- Holds the motor of a robot joint behind its strain wave gear. Datum: the face on which the gear's circular spline lies; distances run rearwards.
- Circular spline: Ø70, centred here. Sixteen M3 screws on a 62 mm circle come through it and reach 4.7 mm past the datum; their clamp carries 107 N m.
- In front, the next housing's face stands 5 mm ahead of the datum; an O-ring of 1 mm cord round the spline seals between, squeezed to 0.8.
- Shaft seal 28 × 35 × 4, then bearing 30 × 37 × 4, from 5.7 to 9.7.
- Stator Ø64 × 16, from 12.2; coil ends 4 long, between Ø49.6 and Ø60.4.
- Rear cover at 34.2: enters the stator's bore by 1 mm; four M2 screws on a 68.5 mm circle, at 36°, 144°, 216° and 324° from one of the M3 screws, reach 6 mm into this part.
- All centring faces on one axis within 0.012 mm.
- Must pass a Ø73 bore. Shut in, no fan; grease in front. 3,000 a year.

Every centring face is round and on one axis, so this is a turned piece, from 6061 tube, which also leads the stator's heat outwards. The outside is Ø72.5, to pass the Ø73 bore.

A web divides grease from motor. It is 7.2 mm thick, which leaves 1 mm in front of the coil ends. The M3 holes are flat-bottomed and 6.3 mm deep, so they stop 0.9 mm short of the windings' side and let no grease through.

The bearing's seat reaches back into the coils' open middle as a Ø44 boss, 3.5 mm thick round the bearing. A lip 1.1 mm wide is the shoulder for both bearing and seal. The annular recess round the boss is milled.

The front rim stands 4.2 mm ahead of the datum: it centres the spline and leaves the 0.8 mm that squeezes the O-ring. Round the stator the wall is 4.25 mm, enough for the M2 threads.

The model, in CadQuery:

```python
"""Motor housing 20. The datum, on which the circular spline lies, is at z = -49.8; rearwards is -z."""

from math import cos, radians, sin, tan
import cadquery as cq

PITCH = {2: 0.4, 3: 0.5}
BALL_W = 4
SEAT_PRESS = 0.02
SEAL_WEB, SEAL_SHOULDER = 1.1, 1
BALL_BOSS = 3.5  # the wall round the front bearing, inside the windings
PRELOAD_FITTED = 1.5  # the wave spring behind the motor's floating bearing
WINDING_H, TIE_RUN_OUT = 4, 0.8  # the coils' ends; the thread past a tie screw's tip, and the hole past that thread
REAR_SPIGOT = 1
MOUNT_ENGAGED = 6
REAR_POSTS = (36, 144, 216, 324)
CHAMFER = 0.3

seal_d, ball_d = 35, 37
spline_d, spline_pcd, spline_n = 70, 62, 16
stator_d, stack = 64, 16
motor_d, rear_pcd = stator_d + 8.5, stator_d + 4.5

spline_rear, motor_front, wall_rear = -49.8, -45.6, -57
stack_front = wall_rear - 1 - WINDING_H
stack_rear = stack_front - stack
ball_rear = stack_front + 1 + PRELOAD_FITTED
ball_front = ball_rear + BALL_W
seal_rear = ball_front + SEAL_WEB
rear = stack_rear - WINDING_H - 1 - REAR_SPIGOT

# A web is the shoulder of the front bearing on one side, and of the seal on the other.
r, bore = motor_d / 2, stator_d / 2
seat, seal = (ball_d - SEAT_PRESS) / 2, seal_d / 2
housing = (
    cq.Workplane("XZ")
    .polyline([
        (spline_d / 2, motor_front), (r, motor_front), (r, rear), (bore, rear),
        (bore, stack_front), (bore - 1, stack_front), (bore - 1, ball_rear),
        (seat + CHAMFER, ball_rear), (seat, ball_rear + CHAMFER), (seat, ball_front),
        (seal - SEAL_SHOULDER, ball_front), (seal - SEAL_SHOULDER, seal_rear), (seal, seal_rear),
        (seal, spline_rear - CHAMFER), (seal + CHAMFER, spline_rear), (spline_d / 2, spline_rear),
    ])
    .close()
    .revolve(360, (0, 0, 0), (0, 1, 0))
    .faces("<Z or >Z").edges().chamfer(CHAMFER)
)

# The winding recess: between the front bearing's boss and the stator's shoulder.
recess = (
    cq.Workplane("XY", origin=(0, 0, ball_rear))
    .circle(stator_d / 2 - 1)
    .circle(ball_d / 2 + BALL_BOSS)
    .extrude(wall_rear - ball_rear)
)
housing = housing.cut(recess)

# The tie screws' holes end flat within the web, in front of the windings.
engaged = 4.7
for d, depth in ((3, engaged + TIE_RUN_OUT), (3 - PITCH[3], engaged + 2 * TIE_RUN_OUT)):
    tie_holes = (
        cq.Workplane("XY", origin=(0, 0, spline_rear))
        .polarArray(spline_pcd / 2, 0, 360, spline_n)
        .circle(d / 2)
        .extrude(-depth)
    )
    housing = housing.cut(tie_holes)

tap = MOUNT_ENGAGED + 0.8
depth = tap + 3 * PITCH[2]
core = 1 - PITCH[2] / 2
drill = (
    cq.Workplane("XZ")
    .polyline([(0, 0), (1, 0), (1, tap), (core, tap), (core, depth), (0, depth + core * tan(radians(31)))])
    .close()
    .revolve(360, (0, 0, 0), (0, 1, 0))
    .val()
)
for a in REAR_POSTS:
    place = cq.Vector(rear_pcd / 2 * cos(radians(a)), rear_pcd / 2 * sin(radians(a)), rear)
    housing = housing.cut(cq.Workplane(obj=drill.translate(place)))

result = housing
```
